- What it does: supports the lower end of the pivot screw for a small hydraulic cylinder inside a saw box.
- It stands on the box's 6 mm steel floor and is welded there.
- The cylinder's eye is 24 mm wide, and its lower face is 44.5 mm above the floor. The eye turns a few degrees and must not rub.
- The pivot is a shoulder screw put in from above: 16 mm shoulder, then 18 mm of M12 thread. The shoulder's end comes 44 mm above the floor. The box's roof steadies its upper end.
- The cylinder pulls with up to 4.8 kN across the screw. The screw has play in the roof, so all of that can reach this part.
- Sawdust and oil collect here. 60 needed a year.

The screw's shoulder ends 44 mm above the floor, so the post is 44 mm long. The shoulder clamps on its top face, and the eye keeps 0.5 mm clearance.

The post is a short cantilever. The 4.8 kN acts at the eye's middle, 56.5 mm above the floor, which makes 271 Nm. A solid 32 mm bar has a section modulus of 3,217 mm³, which gives 84 MPa at the floor. Strength would allow a thinner bar. This diameter gives the 16 mm shoulder a broad seat and leaves 10 mm of metal round the M12 thread.

The thread is 21 mm deep for 18 mm of screw, so the shoulder seats before the screw bottoms. The hole stops well above the floor, where bending is greatest, and sawdust can't enter from below.

S355 bar is turned, faced and tapped in the lathe. Both ends have 1 mm chamfers.

The model, in build123d:

```python
"""Anchor post."""

import math
from build123d import *

PITCH = {6: 1, 8: 1.25, 10: 1.5, 12: 1.75, 16: 2}
FLOOR_Z = 46
HUB_Z = 90
ANCHOR_D = 32


def outline(corners, plane=Plane.XY):
    """A polygon of corners (x, y) or (x, y, radius)."""
    with BuildSketch(plane) as sketch:
        with BuildLine():
            points, ends = [Vector(c[:2]) for c in corners], []
            for k, corner in enumerate(corners):
                a, b = ((points[j % len(points)] - points[k]).normalized() for j in (k - 1, k + 1))
                radius, half = (corner[2] if len(corner) > 2 else 0), math.radians(a.get_angle(b)) / 2
                ends.append([points[k] + way * radius / math.tan(half) for way in (a, b)])
                if radius:
                    ThreePointArc(ends[k][0], points[k] + (a + b).normalized() * radius * (1 / math.sin(half) - 1), ends[k][1])
            for k in range(len(points)):
                Line(ends[k - 1][1], ends[k][0])
        make_face()
    return sketch.sketch


def half_section(profile):
    """Corners (r, z) of a round piece."""
    return outline(profile, Plane.XZ)


def drilled(d, depth):
    """The half section of a drilled hole that goes down from z = 0, with the drill's point."""
    return [(0, 0), (d / 2, 0), (d / 2, -depth), (0, -depth - 0.3 * d)]


def bores(stages):
    """A hole of several stages (diameter, depth), each drilled to its point, or tapped (diameter, depth, "tap")."""
    with BuildPart() as room:
        for d, depth, *tapped in stages:
            revolve(half_section([(0, 0), (d / 2, 0), (d / 2, -depth), (0, -depth)] if tapped else drilled(d, depth)), Axis.Z)
    return room.part


def tapped(d, depth):
    return [(d, depth, "tap"), (round(d - PITCH[d] + 0.04, 1), depth + 3 * PITCH[d])]


ANCHOR_L = HUB_Z - FLOOR_Z
POST_PROFILE = [(0, 0), (ANCHOR_D / 2 - 1, 0), (ANCHOR_D / 2, 1), (ANCHOR_D / 2, ANCHOR_L - 1), (ANCHOR_D / 2 - 1, ANCHOR_L), (0, ANCHOR_L)]
POST_HOLE = tapped(12, 21)

with BuildPart() as post:
    revolve(half_section(POST_PROFILE), Axis.Z)
    with Locations((0, 0, ANCHOR_L)):
        add(bores(POST_HOLE), mode=Mode.SUBTRACT)

result = post.part
```
